A relay coil is wound with 0.15 mm wire, too fine to run to the plug. At each side of the bobbin, this terminal joins a coil end to a stouter wire from a plug pin.
- Datum: the centre of the slot's mouth in the bobbin's side. Back is toward the winding.
- The slot is blind, 3 mm wide along the plug's axis, 0.57 mm thick and 3 mm deep.
- The pin's wire comes up parallel to the plug's axis, 1.2 mm outside the mouth and 6.04 mm behind the datum.
- The winding space starts 1.2 mm behind the datum. Nothing may stand in or beside it until the coil is wound and taped.
- The coil end is soldered on after taping and must not stay taut.
- It carries 0.12 A at 12 V.
- It must not work loose when wires are soldered to it.
- Yearly need: 1,000,000, the same piece for left and right.

The solder point has to lie behind the slot, exactly where nothing may stand during winding. So the lug goes in straight and is bent back 90° afterwards. The bend also slackens the coil end soldered to it.

It is blanked from 0.61 mm brass, which bends and solders well, and is tinned. The tongue fills the slot: 3 mm wide and 3 mm long, 0.04 mm thicker than the gap, with a 0.2 mm barb on each edge against pulling out.

Outside the slot it narrows to 1.2 mm, so the bend needs little force. A straight land of 0.3 mm, an inside radius of 0.6 mm and half the thickness put the tail 1.2 mm outside the mouth, in line with the pin's wire. The tail's straight part is 6 mm long and passes that wire's axis by 0.86 mm, enough to solder on.

The outline is symmetrical, so one lug fits both sides.

The part in build123d (millimetres):

```python
"""Coil lug. Straight and clear of the winding space while the coil is wound; then bent back, which slackens the wire.

x runs from the slot's mouth into the slot, y along the plug's axis and z to the front. The origin is on the back face
of the tongue, half the thickness behind the centre of the mouth."""

from build123d import *

TOOTH = 0.2
LUG_T = 0.61
LUG_W = 1.2
LUG_STEM = 3
LUG_SEAT = 3
LUG_LAND, LUG_R, LUG_L = 0.3, 0.6, 6  # straight, bend and straight again


def barb(x, y, out=1, lead=-1, tooth=TOOTH):
    """A sawtooth on the edge at y, with its ramp toward the tip of the tongue, which points along lead."""
    return [(x + lead * 3 * tooth, y, 0), (x, y + out * tooth, 0), (x, y, 0)]


LUG_TONGUE = [(0, LUG_W / 2, 0), (0, LUG_STEM / 2, 0), *barb(1, LUG_STEM / 2, lead=1)[::-1], (LUG_SEAT, LUG_STEM / 2, 0.4)]


def whole(half):
    return [*half, *[(x, -y, r) for x, y, r in reversed(half)]]


def outline(half):
    """A symmetric face with rounded corners."""
    with BuildSketch() as face:
        Polygon(*[(x, y) for x, y, _ in reversed(whole(half))], align=None)
        for x, y, r in whole(half):
            if r:
                fillet(face.vertices().sort_by_distance((x, y, 0))[0], r)
    return face.sketch


with BuildPart() as lug:
    with BuildSketch():
        add(outline([(-LUG_LAND, LUG_W / 2, 0), *LUG_TONGUE]))
    extrude(amount=LUG_T)
    revolve(lug.faces().sort_by(Axis.X)[0], Axis((-LUG_LAND, 0, -LUG_R), (0, -1, 0)), 90)
    with BuildSketch(Plane((-LUG_LAND - LUG_R, 0, -LUG_R), x_dir=(0, 0, 1), z_dir=(-1, 0, 0))):
        add(outline([(-LUG_L, LUG_W / 2, 0.4), (0, LUG_W / 2, 0)]))
    extrude(amount=LUG_T)

result = lug.part
```
